At the column end of a 70 mm square jib, a hub turns on a fixed spindle; 150 are made a year. It holds a 72 × 23 mm self-aligning bearing centred 47 mm above its lower face, level with the jib's axis, and a 72 × 8 mm lip seal in its lower mouth. The jib is coped to a 90 mm cylinder and welded on. So is a 15 mm thick lug for the swing's drag and lock, 2 to 17 mm above the lower face and 72° to 142° clockwise from the jib, seen from above. A bearing nut of 50 mm diameter needs room above the bearing. An 89 mm dust cover closes the top, 85 mm above the lower face, with three M4 screws on a 79 mm circle. The bearing passes 14 kN sideways, and 1.6 kN of weight hangs on it. It must be possible to grease it in a dusty store.

Welding decides the order of work. The hub is turned from thick S355 tube, 90 mm outside and 85 mm high, and its bearing seat is bored only in the finished jib, so weld distortion can't tilt or squeeze the bearing.

The 71.97 mm seat runs in from the lower face for 58.5 mm and takes seal and bearing in one bore. It ends at a 64 mm shoulder, which rests on the outer ring and carries the hanging weight. A 75 mm circlip groove below the bearing keeps the jib from lifting off and still leaves 7.5 mm of wall.

Above the shoulder the bore opens to 68 mm for the nut and a socket to turn it. The three M4 threads sit in the middle of the 11 mm wall there. A grease nipple hole enters 24 mm up, between seal and circlip, so fresh grease reaches the bearing from below.

The part in FreeCAD (millimetres):

```python
"""Root hub."""

import FreeCAD as App
import Part
from FreeCAD import Vector

M4 = (4, 0.7)  # diameter, pitch
M6_D = 6
HUB_D = 90
SWING_OD = 72
SWING_W = 23
SWING_SEAT_D = SWING_OD - 0.03
SWING_HUB_SHOULDER_D = 64
SWING_HUB_SHOULDER_L = 5
SWING_ROOM_D = 68
JIB_H = 70
JIB_TOP = 1800
JIB_Z = JIB_TOP - JIB_H / 2
HUB_TOP, ROOT_HUB_H = JIB_TOP + 3, 85
ROOT_HUB_Z = HUB_TOP - ROOT_HUB_H
COVER_CIRCLE = 79
CLIP_72_GROOVE, CLIP_72_SLOT = 75, 2.65  # DIN 472 in bores
Z_AXIS = Vector(0, 0, 1)


def steps(z, *stages, edge=0.5, bore=False):
    """Outline (radius, z) of a stepped shaft or bore from z upward through stages (diameter, z at its end), with its corners chamfered."""
    points, out = [], -1 if bore else 1
    for k, (d, end) in enumerate(stages):
        proud = [not 0 <= n < len(stages) or out * (d - stages[n][0]) > 4 * edge for n in (k - 1, k + 1)]
        points += [(d / 2 - out * edge, z), (d / 2, z + edge)] if proud[0] else [(d / 2, z)]
        points += [(d / 2, end - edge), (d / 2 - out * edge, end)] if proud[1] else [(d / 2, end)]
        z = end
    return points


def half_section(outside, inside):
    points = [Vector(r, 0, z) for r, z in outside + inside[::-1]]
    return Part.Face(Part.makePolygon(points + points[:1]))


def tap_drill(thread):
    d, pitch = thread
    return round(d - pitch + 0.01, 1)


def blind_thread(thread, depth):
    """The room of a blind tapped hole below z = 0: thread, three more pitches of drilled hole, and the drill's point."""
    d, pitch = thread
    core, floor = tap_drill(thread) / 2, -depth - 3 * pitch
    section = half_section([(0, floor - 0.6 * core), (core, floor), (core, -depth), (d / 2, -depth), (d / 2, 1)], [(0, 1)])
    return section.revolve(Vector(), Z_AXIS, 360)


SWING_SEAT_DEPTH = JIB_Z + SWING_W / 2 - ROOT_HUB_Z
ROOT_HUB_INSIDE = steps(0, (SWING_SEAT_D, SWING_SEAT_DEPTH), (SWING_HUB_SHOULDER_D, SWING_SEAT_DEPTH + SWING_HUB_SHOULDER_L), (SWING_ROOM_D, ROOT_HUB_H), edge=1, bore=True)
ROOT_NIPPLE = (-160, 24)  # angle, z


def hub_outside(height):
    return steps(0, (HUB_D, height), edge=1)


def hub_body(height, inside, nipple):
    angle, z = nipple
    body = half_section(hub_outside(height), inside).revolve(Vector(), Z_AXIS, 360)
    outward = App.Rotation(Z_AXIS, angle).multVec(Vector(1, 0, 0))
    return body.cut(Part.makeCylinder(M6_D / 2, HUB_D, Vector(0, 0, z), outward))


hub = hub_body(ROOT_HUB_H, ROOT_HUB_INSIDE, ROOT_NIPPLE)
hub = hub.cut(Part.makeCylinder(CLIP_72_GROOVE / 2, CLIP_72_SLOT, Vector(0, 0, SWING_SEAT_DEPTH - SWING_W - CLIP_72_SLOT)))
cover_thread = blind_thread(M4, 8).translated(Vector(COVER_CIRCLE / 2, 0, ROOT_HUB_H))
for angle in (180, 300, 60):
    hub = hub.cut(cover_thread.rotated(Vector(), Z_AXIS, angle))

result = hub
Part.show(result)
```
